- Carries a pack holder above a machine's cover from a moving carriage below it, through a window.
- Datum: column axis, on the carriage's top face; x and y along the two travels.
- Carriage: 6 mm plate with clearance holes for M4 at (0, ±7). For location it has a 3 mm hole and a 3 x 4 mm slot at (±8, 0).
- Above: a shutter whose underside runs at z = 104, then the pack holder, with the same pattern of screws and 3 mm dowels. The shutter's height must be adjustable by shims from 0.3 to 2 mm, 1 mm as a rule.
- Window: leaves a 29 mm square for the column at the ends of travel.
- Load: 50 N sideways at the top, from a hand changing packs.
- The holder must stay square to the travels.

The column is 103 mm long, which leaves the usual 1 mm for the shim.

Bright aluminium bar of 25 mm passes the window with 2 mm to spare on each side. It is stiff enough: 50 N at the top bends it by 50 x 103³ / (3 x 69,000 x 19,200) = 0.014 mm, at 3.4 MPa. A round bar needs no milling; it is sawn, faced to length and chamfered.

Both ends carry the same pattern, made in one jig. Two M4 threads, 10 mm deep, hold the parts, and two reamed 3 mm holes, 9 mm deep, take pressed dowels. Set 16 mm apart, the dowels keep carriage and holder square to each other, which screws in clearance holes can't do. About 3 mm of metal stays outside them.

CAD program (CadQuery, mm):

```python
"""Tray column."""

import cadquery as cq


def grid(us, vs):
    return [(u, v) for u in us for v in vs]


def both(half, middle=0):
    return (middle - half, middle + half)


PITCH = {2: 0.4, 2.5: 0.45, 3: 0.5, 4: 0.7, 5: 0.8, 6: 1}
LEAD_IN = 0.4
RIM_Z = 8
SHELL_TOP = 189
PLATE_T = 6
FLOOR = RIM_Z + PLATE_T
COVER_TOP = SHELL_TOP + PLATE_T
SHUTTER_Z = COVER_TOP + 1
TRAY_COLUMN_D, TRAY_COLUMN_SCREWS, TRAY_DOWELS = 25, grid([0], both(7)), grid(both(8), [0])
COLUMN_SHIM = 1  # as a rule; chosen from 0.3 to 2 to set the shutter's height
X_GUIDE = dict(shaft=12, half=70, d=21, length=30, span=20.4, groove=1.3, root=20, pair=25, block=(38, 32), screw=4, screw_at=14.5, bar=(12, 170, 34), axis=22, feet=45)
Y_GUIDE = dict(shaft=8, half=28, d=15, length=24, span=15.3, groove=1.1, root=14.3, pair=17, block=(30, 24), screw=3, screw_at=11.5, bar=(10, 76, 26), axis=16, feet=17.5)
X_PLATE_Z = FLOOR + X_GUIDE["axis"] + X_GUIDE["block"][1] / 2
Y_PLATE_Z = X_PLATE_Z + PLATE_T + Y_GUIDE["axis"] + Y_GUIDE["block"][1] / 2


def tapped(body, points, size, depth):
    body = body.pushPoints(points).hole(size, depth)
    return body.pushPoints(points).hole(size - PITCH[size], depth + 2 * PITCH[size])


def reamed(body, points, diameter, depth):
    """An H7 seat with a lead-in."""
    return body.pushPoints(points).cskHole(diameter, diameter + 2 * LEAD_IN, 90, depth)


height = SHUTTER_Z - COLUMN_SHIM - Y_PLATE_Z - PLATE_T
column = cq.Workplane("XY").circle(TRAY_COLUMN_D / 2).extrude(height).edges("%CIRCLE").chamfer(0.5)
for end in ("<Z", ">Z"):
    column = column.faces(end).workplane()
    column = tapped(column, TRAY_COLUMN_SCREWS, 4, 10)
    column = reamed(column, TRAY_DOWELS, 3, 9)

result = column
```
